Design the mount for the stepper motor that turns a ball screw. The motor has a 56.4 mm square flange with a 38.1 mm pilot and four M5 screws on a 47.14 mm square; it weighs 1.1 kg and gives 1.9 N m. Its axis runs parallel to a flat steel web, 32.8 mm away, to which the mount is fixed from the web's far side. A 25 mm coupling turns right in front of the motor, and its end comes within 9.5 mm of the flange. The space is covered and dry. We need 300 a year, and the motor must line up with the screw without shimming.

Alignment decides the form: one block whose bore centres the motor's pilot and whose base lies flat on the web. It is milled from aluminium 6061-T6, 12 mm thick and 64 mm high, and reaches 30 mm past the axis to back the whole flange.

The bore is 38.2 mm, 0.1 mm over the pilot, and goes right through. The coupling reaches 2.5 mm into it and still has more than 6 mm of room all round. The motor's four M5 screws have threads in the block.

Two M6 threads in the base hold it to the web, 30 mm apart. At 44 mm they would run into the motor's screw holes; at 30 mm they pass 3 mm inside them and still end short of the bore.

The base sets only the distance from the web: the M6 screws pass through 6.6 mm holes, which leave the block 0.3 mm of play up and down, and room to tilt by a degree. So before they are tightened, a turned steel plug that fills the bore and slips over the ball screw's 10 mm end sets the block. It is a fitter's tool, and one serves every machine. The screw ends 11 mm short of the block, so the plug is 55 mm long: 14 mm over the screw's end, 11 across the gap, 12 in the bore and 18 to pull it out by. At 38.18 mm outside and 10.02 mm inside it has 0.02 mm of play in each fit, which brings the bore to about 0.05 mm and 0.2 degrees from the screw's axis. Then the plug comes out, and the coupling goes in through the bore.

The model, in build123d:

```python
"""Motor pedestal, in the machine's coordinates: z is up, the near face of the 5 mm web lies at x = -263.8,
the motor's axis runs along y at x = -231, z = 150, and the motor's flange bears on the face at y = 129."""

import math
from build123d import *

HEAVY = 5
PLATE = 12
PITCH = {3: 0.5, 4: 0.7, 5: 0.8, 6: 1, 8: 1.25, 10: 1.5}
BEARING = {"6000": (10, 15.1, 26, 8), "6001": (12, 17.1, 28, 8), "6203": (17, 24.4, 40, 12)}  # bore, inner ring, outside, width
RAIL_SEAT = 0.8
NEMA = {23: (56.4, 47.14, 38.1, 5, 8, 21), 34: (86, 69.6, 73, 9, 14, 37)}  # square, hole pitch, pilot, flange, shaft, shaft length
X_SEAT = -268
BEAM_X = X_SEAT - RAIL_SEAT
WEB_IN = BEAM_X + HEAVY
SCREW_X = -231
SCREW_Z = 150
SCREW_FRONT = -245
SCREW_THREAD = 300
SCREW_REAR = SCREW_FRONT + SCREW_THREAD
PEDESTAL_HIGH, PEDESTAL_OUT, PEDESTAL_PITCH = 64, 30, 44
RETAINER_Y, RETAINER_GAP, FIXED_LONG = SCREW_REAR + 2 * BEARING["6001"][3], 0.3, 20
FIXED_Y = (RETAINER_Y - RETAINER_GAP - FIXED_LONG, RETAINER_Y - RETAINER_GAP)
X_MOTOR_Y = 129
ADD = Mode.ADD
CUT = Mode.SUBTRACT
FACING = {"+z": (0, 0, 0), "-z": (180, 0, 0), "+x": (0, 90, 0), "-x": (0, -90, 0), "+y": (-90, 0, 0), "-y": (90, 0, 0)}
DOWN = (Align.CENTER, Align.CENTER, Align.MAX)


def spots(facing, xs, ys, zs):
    """A pattern of places whose z points out of the work."""
    xs, ys, zs = ([v] if isinstance(v, (int, float)) else v for v in (xs, ys, zs))
    return [Location((x, y, z), FACING[facing]) for x in xs for y in ys for z in zs]


def spot(facing, x, y, z):
    return Location((x, y, z), FACING[facing])


def pair(middle, pitch):
    return (middle - pitch / 2, middle + pitch / 2)


def square(place, pitch, height=0, across=None):
    """Four places round the axis of another."""
    return [place * Pos(x, y, height) for x in pair(0, pitch) for y in pair(0, across or pitch)]


def path(points, closed):
    """Lines through points (u, v) or (u, v, radius), with an arc in each corner that has a radius."""
    at, marks = [Vector(*p[:2]) for p in points], []
    for k, p in enumerate(at):
        r = points[k][2] if len(points[k]) > 2 and (closed or 0 < k < len(at) - 1) else 0
        if r:
            a, b = (at[k - 1] - p).normalized(), (at[(k + 1) % len(at)] - p).normalized()
            half = math.radians(a.get_angle(b)) / 2
            marks.append((p + a * r / math.tan(half), p + (a + b).normalized() * (r / math.sin(half) - r), p + b * r / math.tan(half)))
        else:
            marks.append((p, None, p))
    edges = [Edge.make_three_point_arc(*m) for m in marks if m[1] is not None]
    return edges + [Edge.make_line(m[2], n[0]) for m, n in zip(marks, marks[1:] + marks[:closed]) if (m[2] - n[0]).length > 1e-6]


def pad(across, span, edges, mode):
    """Sketches the edges across "x" (y, z), "y" (x, z), "z" (x, y) or on a plane, and extrudes them over the span."""
    plane, way = {"x": (Plane.YZ, 1), "y": (Plane.XZ, -1), "z": (Plane.XY, 1)}[across] if isinstance(across, str) else (across, 1)
    with BuildSketch(plane.offset(way * span[0])) as sketch:
        make_face(edges)
    extrude(sketch.sketch, amount=way * (span[1] - span[0]), dir=plane.z_dir, mode=mode)


def plate(across, span, outline, mode=ADD):
    pad(across, span, path(outline, True), mode)


def holes(places, d, depth=12):
    with Locations(*places):
        Cylinder(d / 2, depth, align=DOWN, mode=CUT)


def drilled(places, d, depth):
    """Blind holes that end in the drill's point."""
    holes(places, d, depth)
    with Locations(*[p * Pos(0, 0, -depth) for p in places]):
        Cone(0, d / 2, d / 2 / math.tan(math.radians(59)), align=DOWN, mode=CUT)


def tapped(places, size, depth):
    """Blind threads, drilled three pitches deeper."""
    drilled(places, round(size - PITCH[size], 1), depth + 3 * PITCH[size])
    holes(places, size, depth)


def below(places, by):
    return [p * Pos(0, 0, -by) for p in places]


SCREW_AXIS = lambda y, facing="+y": spot(facing, SCREW_X, y, SCREW_Z)
PEDESTAL_SCREWS = spots("-x", BEAM_X, (SCREW_FRONT - PLATE / 2, sum(FIXED_Y) / 2), pair(SCREW_Z, PEDESTAL_PITCH)) + spots("-x", BEAM_X, X_MOTOR_Y - PLATE / 2, pair(SCREW_Z, 30))
X_MOTOR = SCREW_AXIS(X_MOTOR_Y, "-y")
motor_screws = lambda motor, size: square(motor * Rot(180, 0, 0), NEMA[size][1], NEMA[size][3])
X_MOTOR_SCREWS = motor_screws(X_MOTOR, 23)


def pedestal(y):
    plate("y", y, [(WEB_IN, SCREW_Z - PEDESTAL_HIGH / 2), (SCREW_X + PEDESTAL_OUT, SCREW_Z - PEDESTAL_HIGH / 2, 4), (SCREW_X + PEDESTAL_OUT, SCREW_Z + PEDESTAL_HIGH / 2, 4), (WEB_IN, SCREW_Z + PEDESTAL_HIGH / 2)])


def seat(place, d, depth):
    """A round seat with its lead-in, here for the motor's pilot."""
    holes([place], d, depth)
    with Locations(place):
        Cone(d / 2, d / 2 + 0.4, 0.4, align=DOWN, mode=CUT)


with BuildPart() as part:
    pedestal((X_MOTOR_Y - PLATE, X_MOTOR_Y))
    seat(SCREW_AXIS(X_MOTOR_Y), NEMA[23][2] + 0.1, PLATE)  # a plug in it, slipped over the screw's end, sets the block before its M6 screws are tightened
    holes(X_MOTOR_SCREWS, 5, 20)
    tapped(below(PEDESTAL_SCREWS[4:], HEAVY), 6, 13)

result = part.part
```
